A sheet steel cover closes the side of a busbar joint, and at each of its ends it must seal against a housing. Positions are in mm from the joint's middle, along the run.

- Housing end: anywhere from 98 to 102. From there outward it offers a painted seat, 25 long and 140 high, flat after a rounded first 3.
- Cover: ends at 125. Fold reliefs, 4 deep, open its upper and lower edges from 97.5 to 99 and have to be closed too. Up to 97.5 these edges are folded in towards the busbars as lips, 10 deep.
- Steel rings hold the cover 2.5 off the seat. Two lie at 114, 34 above and below centre, and each is 15.5 long and 12 high.
- Other gaskets lie across the top and bottom of the housing, 70 from centre. This one must meet them without a gap.
- The cover is thin sheet with two screws at each end.
- IP55, indoors, reused after service.
- 1,600 a year.

Thin sheet held by two screws would bow over solid rubber. Closed-cell EPDM sponge closes under little force and soaks up no water. The gasket is cut from 4 mm sheet on a steel-rule die. The rings stop it at 2.5 mm, a squeeze of 37.5%.

It is 28 mm wide and lies from 97 to 125 mm. The inner edge passes the fold reliefs by 0.5 mm, so the sponge covers them. Its corners press 0.5 mm into the ends of the lips there, and the sponge gives way. The seat starts at 98 mm at the earliest and never presses this edge, so the gasket has to be glued to the cover right up to it. With the housing end at 102 mm, 20 mm still lies on the flat of the seat.

The height of 140 mm brings both ends up to the top and bottom gaskets, where sponge butts on sponge.

Two slots, 15.9 x 12.4 mm, fit round the rings with 0.2 mm to spare. They sit 3 mm off the gasket's middle, as the rings do, and leave 3 mm of sponge on the outer side and 9 mm on the inner side. With the housing end at 102 mm, only 1 mm of those 9 mm lies on the flat of the seat, and the next 2.6 mm touch its rounding with less and less squeeze. With the housing end at 98 mm, the seat stops at 123 mm, and only 1 mm of the outer 3 mm lies on it. These strips and the glued 0.5 mm at the fold reliefs are the weakest places of the seal, so the IP55 test has to be made with the housing end at 98 mm and again at 102 mm.

The part in build123d (millimetres):

```python
"""Side gasket. The origin is its own middle, 111 from the joint's middle; x points outward along the run,
y is upright and z = 0 is the face on the cover. END_X, END_SCREW_X and JOINT_X count from the housing's middle."""

from build123d import *

HEIGHT = 140
END_X = 370
GASKET = 4
RING_WALL = 2.5
PLAY = 0.2
BRACKET_LEG = 25
END_SCREW_X = 356
SCREW_Z = 34
SCREW_HOLE = 7
SCREW_SLOT = 10.5
JOINT_GAP = 200
FLOAT = 2  # of the cover on each housing, so that the gap between the housings may be 196 to 204
JOINT_X = END_X + JOINT_GAP / 2
SIDE_L, SIDE_LIP_L = JOINT_GAP + 2 * BRACKET_LEG, JOINT_GAP - 2 * FLOAT - 1
SIDE_GASKET_W = (SIDE_L - SIDE_LIP_L + 1) / 2
SIDE_GASKET_X = (SIDE_L - SIDE_GASKET_W) / 2
BOTH = (1, -1)
SIDE_SCREWS = [(e * (JOINT_X - END_SCREW_X), s * SCREW_Z) for e in BOTH for s in BOTH]


def screw_slot(grow=0):
    """Lets a cover float along the run."""
    with BuildSketch() as slot:
        SlotOverall(SCREW_SLOT + 2 * grow, SCREW_HOLE + 2 * grow)
    return slot.sketch


with BuildPart() as gasket:
    with BuildSketch():
        RectangleRounded(SIDE_GASKET_W, HEIGHT, 0.5)
        with Locations([(x - SIDE_GASKET_X, y) for x, y in SIDE_SCREWS if x > 0]):
            add(screw_slot(RING_WALL + PLAY), mode=Mode.SUBTRACT)
    extrude(amount=-GASKET)

result = gasket.part
```
